200,000 rollers a year are wanted for the casters of a pool cleaning robot. The roller turns freely on a fixed 8 mm acetal pin, 20 mm above the floor. A 2 mm slot splits the pin along nearly all its length and lies open at its top and underside. The swivel axis of its fork passes through the middle of the pin, and the fork can swing some 15 to 25 degrees.

Take that crossing as datum. The fork's cheeks stand 10.6 mm to either side at the pin, closing to 10.4 mm at the top, and its plate is 22.7 mm above. There is no trail, yet bumps in the floor must nudge the fork round within its swing, so that the robot's track varies.

It turns at about 130 rpm in chlorinated water with some grit and gets no grease. The worst load is 120 N, when the robot is put down full of water.

With no trail, a roller that touches the floor under the swivel axis would feel no turning moment from a bump. So I let it run on one rim only. That rim is 40 mm across and touches about 9 mm to one side of the axis; the rest of the drum is about 34.5 mm across and stays over 2.5 mm off a flat floor.

Polypropylene stands chlorine and runs on acetal in water. The bore is 8.3 mm in the middle and opens slightly to both ends for draft. The rim loads one end of it: the floor's push passes 0.7 mm inside that end, so only some 2 mm of its length carries the 120 N. Less the pin's slot, that is 120 / ((8 - 2) x 2) = 10 MPa, and perhaps 20 MPa at the very edge. Polypropylene yields at about 30 MPa, and this load comes only as the robot is put down, so I leave out a bush. The 20 mm width leaves about 0.4 mm a side at the narrowest place.

A plain 3 mm web in the middle joins hub and drum. Floor and pin both bear 9.3 mm to one side of it, so 120 N bends it with 120 x 9.3 = 1,116 N mm. A plain disc between this hub and drum (plate factor 1.55, outer radius 14.9 mm) sees 1.55 x 1,116 / (14.9 x 3 x 3) = 13 MPa against the yield of about 30 MPa. At 2 mm it would see 29 MPa, and four 6 mm holes would take a third of its section, which would make some 45 MPa, so it has none. The web is thicker than the walls it joins, so drum and bore may sink slightly in the middle, where neither carries the load. Both sides are open, so a plain two-part mould makes it.

The part in build123d (millimetres):

```python
"""Caster roller. It runs on the larger rim only, beside the swivel's axis, so bumps swing the fork and vary the track.
Drawn lying on its side: the origin is the brief's datum, but z runs along the pin, with the larger rim at the -z end."""

from build123d import *

ROLLER_R = 20
DRUM_R = 17.2
ROLLER_W = 20
ROLLER_PIN_D = 8
WEB_T = 3  # without holes: the load bends the web, as it acts near one end of the roller


def section(points, plane=Plane.XZ):
    with BuildSketch(plane) as sketch:
        Polygon(*points, align=None)
    return sketch.sketch


half, bore = ROLLER_W / 2, ROLLER_PIN_D / 2 + 0.15
with BuildPart() as roller:
    revolve(section([(bore, 0), (bore + 0.1, -half), (bore + 2, -half), (bore + 2.2, -WEB_T / 2), (DRUM_R - 2.3, -WEB_T / 2), (DRUM_R - 2.1, -half), (ROLLER_R - 0.6, -half), (ROLLER_R, 0.7 - half), (ROLLER_R - 0.1, 2 - half), (DRUM_R + 1, 2.8 - half), (DRUM_R + 0.2, 4 - half),
                     (DRUM_R - 0.1, half - 0.5), (DRUM_R - 0.6, half), (DRUM_R - 2.1, half), (DRUM_R - 2.3, WEB_T / 2), (bore + 2.2, WEB_T / 2), (bore + 2, half), (bore + 0.1, half)]))

result = roller.part
```
